An aluminium piston runs in an aluminium cylinder and must not touch its wall. This band keeps the two apart. Sizes are diameters about the piston's axis, in mm.
- Cylinder bore: 20, greased.
- Piston: 19.7, with a groove 17.98 in diameter and 3 wide.
- The band has to go into the groove over the piston's 19.7 edge, without splitting the piston.
- Motion: 10 mm strokes at about 200 mm/s. Side load is slight, and the drive has little force to spare for friction.
- Sealing is not its job; an O-ring beside it does that.
- One a piston, 1,000 a year.

Acetal slides on greased aluminium with little friction and springs back after bending, so one plain ring does the work. At this number it is turned and parted from rod, then slit.

The outside is 19.9, which leaves 0.05 a side in the bore. The inside is 18, only 0.01 a side over the groove. The piston can therefore shift by 0.06 before the band carries it, while its own metal stands 0.15 off the wall.

The slit, 1 wide, lets the band open over the piston's edge. The wall is 0.95 thick, and opening it evenly from 18 to 19.7 inside strains its surface by 0.475 x (1/9.48 - 1/10.33) = 0.4 %, which acetal takes elastically. A width of 2.8 leaves 0.2 of play in the groove, so the band cannot jam.

The model, in FreeCAD:

```python
"""Wear band. Split, so that it springs into the piston's groove."""

import FreeCAD as App
import Part
from FreeCAD import Vector

BORE = 20  # H8
BAND_D, BAND_ID, BAND_W, BAND_GAP = BORE - 0.1, 18, 2.8, 1


def ring(outer, inner, width):
    """A ring about z, its middle at z = 0."""
    base = Vector(0, 0, -width / 2)
    return Part.makeCylinder(outer / 2, width, base).cut(Part.makeCylinder(inner / 2, width, base))


band = ring(BAND_D, BAND_ID, BAND_W)
gap = Part.makeBox(BAND_D / 2, BAND_GAP, BAND_W, Vector(BAND_D / 4, -BAND_GAP / 2, -BAND_W / 2))
band = band.cut(gap).removeSplitter()

result = band
Part.show(result)
```
